- An attendant pushes, pulls and steers a wheeled gait trainer by this part, from behind.
- It joins the outer flanks of two upright posts of S235 steel tube with a 2 mm wall. The flanks are 330 mm apart and 60 mm deep; the joint centres lie 1,000 mm above the floor and 6 mm behind the posts' middle.
- On each flank a sheet guard ends 18 mm ahead of that joint centre and must stay clear.
- Behind the posts a control box reaches back to 109 mm behind the joint centres. Its cover, 330 mm wide, comes off by moving 86 mm straight back and then up, past this part.
- Load: 400 N in any direction at the middle of the grip.
- Wiped with disinfectant. One per machine, 100 a year.

One bent tube does the whole job: out from each flank, back, and across behind the box. I take 25 mm S235 tube with a 1.5 mm wall, a good size for a hand, which welds to the posts.

The crossbar's axis lies 220 mm behind the posts' joints. With its cover drawn back by 86 mm the box reaches 195 mm, and the bar's inner face is at 207.5, so the cover lifts out with 12 mm to spare. With the cover on, the hand has 98 mm. The side arms run 510 mm apart, well outside the 330 mm cover.

All four bends are 90° at a 50 mm radius, two tube diameters, so one tool makes them. Even as a simply supported bar, the crossbar sees 400 x 510 / 4 = 51 N m on 614 mm³, or 83 MPa. At the flank the tube's front is 5.5 mm clear of the guard.

The part in OpenSCAD (millimetres):

```openscad
// Push handle.

$fn = 96;

POST = 60;
POST_X = 135;
COLUMN_W = 2 * POST_X + POST;
TUBE_D = 25;
TUBE_BEND = 50;
HANDLE_X = 255;
HANDLE_REACH = 220;
HANDLE_WALL = 1.5;

BEND_STEPS = 48;  // facets along each quarter bend

// Centres of the bends, in order along the tube
BENDS = [
    [-HANDLE_X + TUBE_BEND, TUBE_BEND],
    [-HANDLE_X + TUBE_BEND, HANDLE_REACH - TUBE_BEND],
    [HANDLE_X - TUBE_BEND, HANDLE_REACH - TUBE_BEND],
    [HANDLE_X - TUBE_BEND, TUBE_BEND]
];

// Stations along the centre line: [x, y, direction to the outside of the bend]
HANDLE_PATH = [
    [-COLUMN_W / 2, 0, 270],
    for (b = [0 : len(BENDS) - 1], j = [0 : BEND_STEPS])
        let (a = 270 - 90 * (b + j / BEND_STEPS))
            [BENDS[b].x + TUBE_BEND * cos(a), BENDS[b].y + TUBE_BEND * sin(a), a],
    [COLUMN_W / 2, 0, -90]
];

// Sweeps a round tube along the stations of a path in the XY plane
module tube(path, d, wall) {
    n = $fn;
    last = len(path) - 1;

    // Index of point i on the outer (side = 0) or inner (side = 1) ring of station k
    function at(k, side, i) = (2 * k + side) * n + i % n;

    points = [
        for (p = path, r = [d / 2, d / 2 - wall], i = [0 : n - 1])
            let (t = 360 * i / n)
                [p.x + r * cos(t) * cos(p.z), p.y + r * cos(t) * sin(p.z), r * sin(t)]
    ];

    outside = [
        for (k = [0 : last - 1], i = [0 : n - 1])
            [at(k, 0, i), at(k + 1, 0, i), at(k + 1, 0, i + 1), at(k, 0, i + 1)]
    ];
    bore = [
        for (k = [0 : last - 1], i = [0 : n - 1])
            [at(k, 1, i), at(k, 1, i + 1), at(k + 1, 1, i + 1), at(k + 1, 1, i)]
    ];
    start = [
        for (i = [0 : n - 1])
            [at(0, 0, i), at(0, 0, i + 1), at(0, 1, i + 1), at(0, 1, i)]
    ];
    end = [
        for (i = [0 : n - 1])
            [at(last, 0, i + 1), at(last, 0, i), at(last, 1, i), at(last, 1, i + 1)]
    ];

    polyhedron(points, concat(outside, bore, start, end), convexity = 6);
}

tube(HANDLE_PATH, TUBE_D, HANDLE_WALL);
```
